This drum carries a wrapped card with the figures of a date behind a window in a tube. Distances are from the tube's middle, outwards.

- The tube's bore is 27 mm. The card is 0.3 mm thick on 0.05 mm of glue, and should clear the bore by about 0.5 mm.
- The window spans 1.2 to 10.6 mm, and only card should show in it.
- The drum is turned by a 4 mm shaft with a flat 0.5 mm deep. Play in that drive would show as a crooked figure.
- A clip on the shaft, 7 mm across, pushes the drum outwards from 5.55 mm, with 2.7 N from a spring, and at worst 33 N, when fingers add a pull of 30 N.
- A fixed felt ring, 25 mm outside and 16 mm inside, brakes the drum at 11.55 mm.
- A mirrored drum faces it; both can move 0.4 mm towards the middle.
- Made 6,000 times a year.

The shape is a cup with a hub, injection-moulded in ABS. Its closed end is flat and rubs on the felt; the open end faces the middle of the tube.

The outside is a true cylinder of 25.3 mm, without draft, so the card lies straight. With card and glue it reaches 26 mm and clears the bore by 0.5 mm. A ledge 0.6 mm wide at the closed end squares the card, and is hidden beyond the window. The length of 10.7 mm ends 0.85 mm from the middle, so two pushed drums still don't touch.

The hub is 6 mm long, which fills the space between clip and felt. Its D-shaped hole is 0.02 mm under the shaft's size, a light press that takes up the play.

Walls start at 1.6 mm. The inside is drafted by 0.6° for the core, and 0.8 mm fillets join the closed end to hub and wall.

CAD program (CadQuery, mm):

```python
"""Digit drum. Its closed end is at z = 0, 11.55 mm from the tube's middle; z runs towards the middle."""

from math import radians, sqrt, tan
import cadquery as cq

TUBE_D = 30
TUBE_WALL = 1.5
TUBE_BORE = TUBE_D - 2 * TUBE_WALL
DRAFT = 0.6  # degrees, the least on a deep moulded wall
DIGIT_DRUM_D, DIGIT_DRUM_L = TUBE_BORE - 1.7, 10.7
DRUM_WALL, DRUM_HUB_L, HUB_TIGHT = 1.6, 6, 0.02  # the light press only takes up the flat's backlash
LEDGE_W = 0.6
STRIP_T = 0.3
STRIP_GLUE = 0.05
SHAFT_D = 4
SHAFT_FLAT = 0.5


def lean(height):
    """How far a drafted wall leans in over this height."""
    return height * tan(radians(DRAFT))


d = DIGIT_DRUM_D
length = DIGIT_DRUM_L
axle_d = SHAFT_D
flat = SHAFT_FLAT

seat, inner, hub = d / 2, d / 2 - DRUM_WALL, axle_d / 2 + DRUM_WALL
ledge, bore = seat + STRIP_GLUE + STRIP_T, (axle_d - HUB_TIGHT) / 2
cup = (
    cq.Workplane("XZ")
    .polyline([
        (0, 0), (ledge, 0), (ledge, LEDGE_W), (seat, LEDGE_W), (seat, length), (inner, length),
        (inner - lean(length - DRUM_WALL), DRUM_WALL), (hub + lean(DRUM_HUB_L - DRUM_WALL), DRUM_WALL),
        (hub, DRUM_HUB_L), (0, DRUM_HUB_L),
    ])
    .close()
    .revolve(360, (0, 0, 0), (0, 1, 0))
    .faces("|Z").faces(">Z[2]").edges()
    .fillet(DRUM_WALL / 2)
)

flat_x = bore - flat
flat_y = sqrt(bore**2 - flat_x**2)
shaft = (
    cq.Workplane("XY")
    .moveTo(flat_x, -flat_y)
    .threePointArc((-bore, 0), (flat_x, flat_y))
    .close()
    .extrude(DRUM_HUB_L)
)

result = cup.cut(shaft)
```
